Inside a rescue buoy's battery, copper links on the cells' lower ends face a circuit board. If the board bends or a part comes loose, the two must never touch: the pack holds 25.2 V and can deliver hundreds of amperes. Design the barrier between them, 1,000 a year.

Sizes in mm from the pack's centre, seen from below:
- The cell holder's square lugs end in one plane, 0.7 below the links. The board begins 2.8 below that plane.
- Four posts, 6 thick, run from holder to board at (±45, ±22.5).
- Two temperature sensors send their leads through at (±3.5, 3.5).
- The two links beside the middle have their inner edges at X = ±6.25.
- Copper tabs go down to the board at Y = 41.75 and at X = ±62.25; these are their inner faces.

The space is dry, but cells may reach 80 °C. The barrier must stay in place while the board is fitted from below.

The lugs already hold a level plane 0.7 mm clear of the copper, so a flat film stuck to them is enough. I take flame-retardant polycarbonate, 0.5 mm thick. It keeps its shape at 80 °C, spans from lug to lug without sagging onto the links, and leaves 2.3 mm to the board. Its own adhesive holds it during assembly.

The sheet is 123 × 82 mm. That brings its edges within 0.75 mm of the tabs, so it covers the links without being pushed up by them.

Four 6.5 mm holes pass the posts and also locate the film. One 10.5 mm hole at (0, 3.5) takes both sensors' leads, which is easier to thread than four small ones, and the film covers the edges of the two links beside it by 1 mm. A 14 mm hole in the middle would bare 0.75 mm of both edges, 3.5 mm from the board, where a loose screw or bead of solder could join copper and board. The film fits one way round only: turned end for end, it lands on the leads. All of it is a plain outline with round holes, cut in one stroke of a die.

CAD program (FreeCAD, mm):

```python
"""Link insulator. It sticks under the holder's lugs, between the links and the board."""

import FreeCAD as App
import Part
from FreeCAD import Vector

CELL_PITCH = 22.5
INSULATOR_THICK = 0.5
BMS_SCREWS = [(x * CELL_PITCH, y * CELL_PITCH) for x in (-2, 2) for y in (-1, 1)]
SENSE_TAB = (4, 42)
END_TAB = (30, 62.5)
LEADS_HOLE, LEADS_AT = 10.5, (0, 3.5)  # it passes both sensors' leads, and ends 1 short of the links beside it


def rounded(size, r, thickness):
    plate = Part.makeBox(size[0], size[1], thickness, Vector(-size[0] / 2, -size[1] / 2, 0))
    corners = [e for e in plate.Edges if e.BoundBox.ZLength > thickness / 2]
    return plate.makeFillet(r, corners)


def discs(d, thickness, places):
    return [Part.makeCylinder(d / 2, thickness + 2, Vector(x, y, -1)) for x, y in places]


piece = rounded((2 * END_TAB[1] - 2, 2 * SENSE_TAB[1] - 2), 3, INSULATOR_THICK)
holes = discs(6.5, INSULATOR_THICK, BMS_SCREWS) + discs(LEADS_HOLE, INSULATOR_THICK, [LEADS_AT])

result = piece.cut(holes)
Part.show(result)
```
